I need the hub that carries an exciter's armature on an alternator shaft. The main bearing sits in front of it, so the armature must come off on site, undamaged, whenever that bearing is changed.

Distances run rearward from the shaft's shoulder:

- **Shaft:** 70.02 mm in diameter. A circlip sits at 62 mm. The key is 20 mm wide and 40 mm long, and stands 4.8 mm above the shaft.
- **Armature iron:** stacked steel sheet, 120 mm bore, from 6 to 56 mm. It stays on the hub for good, and is wound there.
- **Coil ends:** they overhang the iron at both ends, and leave 144 mm free inside.

The armature turns at 1,800 rpm, 1 mm from its stator. It supplies about 4 kW, so the torque is 4,000 / 188.5 = 21 N m. Tools can reach in from the rear. Plan on 400 a year.

The hub needs a permanent joint outside and a removable one inside. I turn it from mild steel bar, because the armature iron is welded to it. Both seats are ground, since the gap to the stator is only 1 mm.

Outside, the seat is 120.06 mm, so the iron is pressed on with 0.06 mm interference, up to a shoulder. The shoulder is 132 mm across and stays 6 mm clear of the coil ends. Behind the iron the hub runs on for 6 mm, which gives the weld a place.

Inside, the 70 mm bore is only 0.02 mm tight on the shaft. The pressed-on iron squeezes the hub and closes the bore by about 0.02 mm, which would double that fit. So the bore is ground to 70 mm last, once the iron is pressed on and welded, and before it is wound. The key takes the torque, in a broached groove. The hub is 62 mm long and fills the space between shoulder and circlip.

Two M12 holes, 24 mm deep on a 96 mm circle, take a puller. It then pulls on the hub and never touches the coils.

The part in CadQuery (millimetres):

```python
"""Exciter hub. Carries the armature on a light fit, a key and a circlip; a puller in its two holes draws it off when the bearing is changed. x runs rearward along the shaft, whose shoulder lies at x = 1069"""

import cadquery as cq

KEY_WIDTH, KEY_HEIGHT, KEY_SEAT_D = 20, 12, 70
SHRINK = 0.06
EXCITER_X = (1075, 1125)
EXCITER_HUB_X = (EXCITER_X[0] - 6, EXCITER_X[1] + 6)
EXCITER_HUB_R = 60
EXCITER_SHOULDER_R = 66
PULLER_HOLES_R, PULLER_TAP = 48, 24  # M12
KEYWAY_TOP = KEY_SEAT_D / 2 + 0.4 * KEY_HEIGHT + 0.3
RELIEF_W = 3


def exciter_hub_outside(stock=0):
    """From the rear face over the stack's seat, which may carry stock for grinding, and its relief to the shoulder."""
    (x0, x1), shoulder, r = EXCITER_HUB_X, EXCITER_X[0], EXCITER_HUB_R + SHRINK / 2 + stock
    seat = [(x1, r - stock - 1), (x1 - 1 - stock, r), (shoulder + RELIEF_W, r), (shoulder + RELIEF_W, EXCITER_HUB_R - 0.4), (shoulder, EXCITER_HUB_R - 0.4)]
    return [*seat, (shoulder, EXCITER_SHOULDER_R), (x0 + 1, EXCITER_SHOULDER_R), (x0, EXCITER_SHOULDER_R - 1)]


(x0, x1), bore = EXCITER_HUB_X, KEY_SEAT_D / 2
hub = (
    cq.Workplane("XY")
    .polyline([*exciter_hub_outside(), (x0, bore + 0.5), (x0 + 0.5, bore), (x1, bore)])
    .close()
    .revolve(360, (0, 0, 0), (1, 0, 0))
)

# The groove in a hub.
keyway = (
    cq.Workplane("YZ", origin=(x0, 0, 0))
    .center(0, KEYWAY_TOP / 2)
    .rect(KEY_WIDTH, KEYWAY_TOP)
    .extrude(x1 - x0)
)

puller_holes = (
    cq.Workplane("YZ", origin=(x1 - PULLER_TAP, 0, 0))
    .polarArray(PULLER_HOLES_R, 0, 360, 2)
    .circle(12 / 2)
    .extrude(PULLER_TAP)
)

result = hub.cut(keyway).cut(puller_holes)
```
